A small robot's main switch has to face the rear, where a hand can reach it quickly. This part carries it from the left side plate. Datum: the plate's inner face x = 0, chassis middle y = 0 with the rear toward +y, middle of the plate's hole grid z = 0.

- Grid: 6 x 2 holes for M3, pitch 7.8 along y and 8 along z, centred at y 16.
- A circuit board stands on 8 mm spacers over the grid's four corner holes; their screws come through the plate. The board's underside must lie at x 10.
- Snap-in rocker switch: cut-out 19.2 x 12.9 mm, panel 2 mm thick, bezel 21 x 15. It stands 5 mm proud.
- The switch must stay inside the deck's rear edge at y 97.
- A motor lies ahead of y -17; the deck is at z 25.7.
- Finger push: take 10 N.
- Dry, dusty use; 2,000 a year.

The board's spacers already clamp onto the side plate, so I slip the bracket under them and it needs no screws of its own. That fixes the thickness: 10 mm to the board less 8 mm of spacer leaves 2 mm, which is also what the switch snaps into.

It is one strip of 5052-H32, laser cut and bent once at the rear. The leg is 22 mm high and starts at y -9, clear of the motor. It repeats the whole grid with 3.4 mm holes.

The rear panel's face is at y 91, so the switch ends at 96, just inside the deck's edge. The panel reaches 36 mm from the plate. The cut-out is centred at 21.5 mm, which keeps the bezel off the bend and leaves at least 4.5 mm of metal round the opening.

A finger presses the rocker at its end. The rocker is 16.6 mm long, so its far end lies 21.5 + 8.3 = 29.8 mm from the plate, and a 10 N push there bends the leg by 10 x 29.8 = 298 N mm. Across the last pair of holes that is 298 / (15.2 x 2² / 6) = 29 MPa.

The model, in FreeCAD:

```python
"""Switch bracket. Lies against the left side plate on x = 0, middle of the grid on z = 0; its rear end is bent toward +x."""

import FreeCAD as App
import Part
from FreeCAD import Vector

SHEET = 2
BEND_R = 2
M3_HOLE = 3.4
GRID_Y = 16
GRID_STEP = 7.8
GRID_ROW = 8
GRID_COUNT = 6
BRACKET_FRONT, BRACKET_REAR, BRACKET_W, BRACKET_H, BRACKET_R, SWITCH_X = -9, 91, 36, 22, 3, 21.5
SWITCH_BODY = (19, 12.7, 11)
SWITCH_PLAY = 0.2
SWITCH_CUTOUT = [side + SWITCH_PLAY for side in SWITCH_BODY[:2]]


def bracket_holes():
    """The side plate's grid of holes."""
    holes = []
    for i in range(GRID_COUNT):
        y = GRID_Y + (i - (GRID_COUNT - 1) / 2) * GRID_STEP
        for z in (-GRID_ROW / 2, GRID_ROW / 2):
            holes.append(Part.makeCylinder(M3_HOLE / 2, SHEET + 2, Vector(-1, y, z), Vector(1, 0, 0)))
    return holes


outside = BEND_R + SHEET
bottom = -BRACKET_H / 2

leg = Part.makeBox(SHEET, BRACKET_REAR - outside - BRACKET_FRONT, BRACKET_H, Vector(0, BRACKET_FRONT, bottom))
corners = [e for e in leg.Edges
           if abs(e.CenterOfMass.y - BRACKET_FRONT) < 1e-4 and abs(e.Length - SHEET) < 1e-4]
leg = leg.makeFillet(BRACKET_R, corners)
leg = leg.cut(bracket_holes())

center = Vector(outside, BRACKET_REAR - outside, bottom)
bend = Part.makeCylinder(outside, BRACKET_H, center).cut(Part.makeCylinder(BEND_R, BRACKET_H, center))
bend = bend.common(Part.makeBox(outside, outside, BRACKET_H, Vector(0, BRACKET_REAR - outside, bottom)))

panel = Part.makeBox(BRACKET_W - outside, SHEET, BRACKET_H, Vector(outside, BRACKET_REAR - SHEET, bottom))
corners = [e for e in panel.Edges
           if abs(e.CenterOfMass.x - BRACKET_W) < 1e-4 and abs(e.Length - SHEET) < 1e-4]
panel = panel.makeFillet(BRACKET_R, corners)
cutout_x, cutout_z = SWITCH_CUTOUT
panel = panel.cut(Part.makeBox(cutout_x, SHEET + 2, cutout_z,
                               Vector(SWITCH_X - cutout_x / 2, BRACKET_REAR - SHEET - 1, -cutout_z / 2)))

result = leg.multiFuse([bend, panel]).removeSplitter()
Part.show(result)
```
